Design the full-width sheet for a stator made of twelve separate teeth, each wound before the ring is closed. All radii are from the motor's axis.

The closed ring is 76 mm outside, where an aluminium housing grips it, and 50 mm inside, round a 49 mm rotor. Each tooth takes 32 turns of 0.94 mm wire in nested layers of up to seven, over a 0.2 mm liner. Neighbouring teeth must locate each other sideways, and their seams are welded from outside without standing proud. A gripper has to find the ring's angle from its outside.

The field alternates at up to 500 Hz. Peak torque puts 0.93 N m on each tooth. We use 39.4 million sheets a year.

At this number only a progressive die makes sense, with sheets that lock together in the tool. I take 0.5 mm M400-50A. Thinner steel would lose less at 500 Hz, but needs more strokes for the same stack.

The tooth is 6.2 mm wide, with 7.5 mm of straight flank. Seven nested wires need 7.5 x 0.94 = 7.05 mm, and the liner 0.2 mm. The tip spreads to 11.2 mm and leaves slot mouths of 1.8 mm, which is possible because no needle has to pass.

The yoke is 4.3 mm deep behind the tooth but only about 2.8 mm at the seam. Half a tooth's flux would like 3.1 mm there, so the seams saturate first.

A tongue of 0.7 mm radius enters a groove 0.02 mm larger. The outer corners are cut back by 0.35 mm to sink the weld. Three 1.2 mm pegs lock the sheets, and a round notch in the back serves the gripper.

The model, in CadQuery:

```python
"""Stator lamination."""

import math
import cadquery as cq

TEETH = 12
STATOR_D = 76
STATOR_BORE = 50
SHEET = 0.5
HALF_PITCH = 180 / TEETH
TOOTH_W, YOKE_X, TIP_W, TIP_ROOT_X, TIP_SLOPE = 6.2, 33.7, 11.2, 26.2, 20
TONGUE_R, TONGUE_RADIUS, NOTCH_R, WELD_RELIEF = 0.7, 36.3, 0.8, 0.35
LOCK_D, LOCK_H = 1.2, 0.25  # half-sheared pegs that interlock the sheets
STATOR_LOCKS = [(36.3, 2.5), (36.3, -2.5), (29, 0)]


def tan(degrees):
    return math.tan(math.radians(degrees))


def turn(x, y, degrees):
    """The point x, y turned about the axis."""
    c, s = math.cos(math.radians(degrees)), math.sin(math.radians(degrees))
    return x * c - y * s, x * s + y * c


def tip_underside(y):
    """The point of the tooth tip's sloping back that lies y from the tooth's middle."""
    return TIP_ROOT_X - (abs(y) - TOOTH_W / 2) * tan(TIP_SLOPE), y


def stator_tooth():
    """One tooth along x, with its piece of the yoke."""
    r, bore = STATOR_D / 2, STATOR_BORE / 2
    relief = math.degrees(WELD_RELIEF / r)
    half = TIP_W / 2
    tip = math.sqrt(bore**2 - half**2)
    edge = [
        (tip, half),
        tip_underside(half),
        tip_underside(TOOTH_W / 2),
        (YOKE_X, TOOTH_W / 2),
        (YOKE_X, YOKE_X * tan(HALF_PITCH)),
        turn(r - WELD_RELIEF, 0, HALF_PITCH),
        turn(r, 0, HALF_PITCH - relief),
    ]
    other_edge = [(x, -y) for x, y in reversed(edge)]
    tooth = (
        cq.Workplane("XY")
        .moveTo(*edge[0])
        .polyline(edge[1:], includeCurrent=True)
        .threePointArc((r, 0), other_edge[0])
        .polyline(other_edge[1:], includeCurrent=True)
        .threePointArc((bore, 0), edge[0])
        .close()
        .extrude(SHEET)
    )
    tongue = cq.Workplane("XY").moveTo(*turn(TONGUE_RADIUS, 0, HALF_PITCH)).circle(TONGUE_R).extrude(SHEET)
    groove = cq.Workplane("XY").moveTo(*turn(TONGUE_RADIUS, 0, -HALF_PITCH)).circle(TONGUE_R + 0.02).extrude(SHEET)
    notch = cq.Workplane("XY").moveTo(r, 0).circle(NOTCH_R).extrude(SHEET)
    return tooth.union(tongue).cut(groove).cut(notch)


locks = cq.Workplane("XY").pushPoints(STATOR_LOCKS).circle(LOCK_D / 2).extrude(SHEET + LOCK_H)
dimples = cq.Workplane("XY").pushPoints(STATOR_LOCKS).circle(LOCK_D / 2).extrude(LOCK_H)

result = stator_tooth().union(locks).cut(dimples)
```
